Stool for a wet shower tray: please do the foot. It must not slide, mark the tray or be cut through by the leg.

Use the leg's lower end as datum. The leg is an aluminium tube, 28 mm outside and 25.6 mm inside, that leans by 1°. It is pushed in by hand and must stay on when the stool is lifted. Directly under its end goes a stainless washer, 30 mm across and 1.5 mm thick with a 6.4 mm hole, which stays in the foot for good. Water coming down the leg leaves through that hole and must get away along the floor. Keep below 45 mm above the datum, where the lowest height hole begins.

One foot can carry 1,125 N. Soap and cleaners are daily. Four per stool make 400,000 a year.

EPDM stands up to hot water and soap. It must be a grey grade without carbon black, which can rub off and mark the tray. It is moulded round the washer, which spreads the load: 1,125 N on the tube's end alone would be 11 MPa, but under the washer it is about 1.7.

The socket is 26.8 mm, 1.2 mm under the leg, and 25 mm deep, so stretched rubber holds it on. A 1.3 mm chamfer starts the leg. The wall is about 4 mm at the top and thickens toward a 56 mm base, whose soft rubber takes up the 1° lean.

The washer lies on 10.5 mm of rubber, less a shallow recess in the sole, 28 mm across and 3 mm deep. A 9 mm drain runs from the washer's hole into that recess, and four radial grooves carry the water out from under the foot. Two ring grooves add edges for grip. How well it holds on a soapy tray is to be tested.

The model, in CadQuery:

```python
"""Foot. The socket takes a standard 28 mm leg tube, which stands on the washer at z = 0; cross grooves let its water out along the floor."""

import math
import cadquery as cq

tan = lambda degrees: math.tan(math.radians(degrees))
DRAFT = 1.5
LEG_D = 28
LEG_BOTTOM = 12
RUBBER_GRIP = 1.2
FOOT_D, FOOT_H, FOOT_RIM, FOOT_RIM_W, FOOT_TOP_D, FOOT_CONE_D = 56, 37, 6, 4, 35.5, 42.5
FOOT_MOAT, FOOT_EDGE, FOOT_MOUTH = 1, 1.2, 1.3
FOOT_CUP_D, FOOT_CUP_H, FOOT_DRAIN, TREADS, TREAD_R = 28, 3, 9, (18, 23), 1.2  # the sole's recess, drain and grooves
WASHER_D = 30
WASHER_T = 1.5

r, socket, bed = FOOT_D / 2, (LEG_D - RUBBER_GRIP) / 2, LEG_BOTTOM - WASHER_T
sole = (0, 0, -LEG_BOTTOM)

outside = [(r, 0), (r, FOOT_RIM), (r - FOOT_RIM_W, FOOT_RIM), (FOOT_CONE_D / 2, FOOT_RIM - FOOT_MOAT), (FOOT_TOP_D / 2, FOOT_H)]
mouth = [(socket + FOOT_MOUTH, FOOT_H), (socket, FOOT_H - FOOT_MOUTH)]
inside = [(socket, LEG_BOTTOM), (WASHER_D / 2, LEG_BOTTOM), (WASHER_D / 2, bed), (FOOT_DRAIN / 2, bed), (FOOT_DRAIN / 2 + bed * tan(DRAFT), FOOT_CUP_H), (FOOT_CUP_D / 2, 0)]
section = (
    cq.Sketch()
    .polygon([*outside, *mouth, *inside, outside[0]])
    .vertices(cq.selectors.BoxSelector((FOOT_TOP_D / 2 - 1, -1, -1), (r + 1, FOOT_H + 1, 1)))
    .fillet(FOOT_EDGE)
    .reset()
    .push([(ring, 0) for ring in TREADS])
    .circle(TREAD_R, mode="s")
    .reset()
)
foot = cq.Workplane("XZ", origin=sole).placeSketch(section).revolve(360, (0, 0, 0), (0, 1, 0))

groove = cq.Workplane("YZ", origin=sole).circle(TREAD_R - 0.2).extrude(FOOT_D, both=True)
for angle in (45, 135):
    foot = foot.cut(groove.rotate((0, 0, 0), (0, 0, 1), angle))

result = foot
```
